The stem of a small vacuum valve is sealed by a PTFE packing. This part squeezes the packing through a loose follower ring and is tightened again as the packing wears. Distances count from the follower's outer face with a new packing.

- Follower: 8.9 mm outside, 5.1 mm bore.
- Valve body: male M12 x 1 thread. Its end lies 1.5 mm below the datum, the thread runs down to 7.5 mm, and an undercut 10.6 mm across follows, down to a shoulder at 9.5 mm.
- Stem: 5 mm, turning and sliding 6 mm through the part without touching it.
- Handwheel: its hub comes down to 5.5 mm above the datum when the valve is shut.
- The whole 1.5 mm of adjustment must be usable, with an ordinary spanner from the side.
- Indoor air, about 60 °C (estimate, to be tested).
- 800 are needed a year.

What matters here is travel: the nut must push the follower down 1.5 mm before anything else stops it. Its skirt reaches 7 mm below the pressing face, so 2.5 mm remain to the body's shoulder. The follower can go flush with the body's end first.

With a new packing about 4.8 mm of thread is engaged, nearly five turns. At the blind end of the thread, an undercut 2 mm long and 12.2 mm wide lets the tool run out.

The end wall is 1.5 mm thick, which leaves 4 mm under the handwheel. Its 5.5 mm hole clears the stem by 0.25 mm all round, yet still covers most of the follower's face.

I turn the nut from brass C360 hexagon bar, so the flats need no milling. At 15 mm across flats it takes a common spanner and keeps 1.4 mm of wall beside the undercut. Both ends are chamfered.

CAD program (build123d, mm):

```python
"""Gland nut. Origin: the face that presses the follower."""

from build123d import *

CLEAR = {3: 3.4, 4: 4.5, 5: 5.5, 6: 6.6, 8: 9}  # clearance holes
BONNET_D = 12
UNDERCUT_W = 2
GLAND_UNDERCUT_D = 12.2
GLAND_AF, GLAND_L, GLAND_WALL = 15, 8.5, 1.5
STEM_D = 5
DOWN = (Align.CENTER, Align.CENTER, Align.MAX)


def half_section(*points):
    """Radii and heights of a round piece, to revolve about z."""
    return Face(Wire.make_polygon([(r, 0, z) for r, z in points]))


def hexagon(across_flats):
    with BuildSketch() as flats:
        RegularPolygon(across_flats / 2, 6, major_radius=False)
    return flats.sketch


def hexagon_chamfer(across_flats, height, way):
    """Radii and heights of the cone that breaks a hexagon's corners, from the end at that height upward (1) or downward (-1)."""
    r = across_flats / 2 - 0.1
    return [(r, height), (1.25 * r, height + way * 0.15 * r)]


def hexagon_chamfers(across_flats, low, high):
    return Solid.revolve(half_section((0, low), *hexagon_chamfer(across_flats, low, 1), *hexagon_chamfer(across_flats, high, -1)[::-1], (0, high)), 360, Axis.Z)


with BuildPart() as nut:
    extrude(Pos(0, 0, GLAND_WALL) * hexagon(GLAND_AF), -GLAND_L)
    add(hexagon_chamfers(GLAND_AF, GLAND_WALL - GLAND_L, GLAND_WALL), mode=Mode.INTERSECT)
    Cylinder(BONNET_D / 2, GLAND_L, align=DOWN, mode=Mode.SUBTRACT)
    Cylinder(GLAND_UNDERCUT_D / 2, UNDERCUT_W, align=DOWN, mode=Mode.SUBTRACT)
    Hole(CLEAR[STEM_D] / 2)

result = nut.part
```
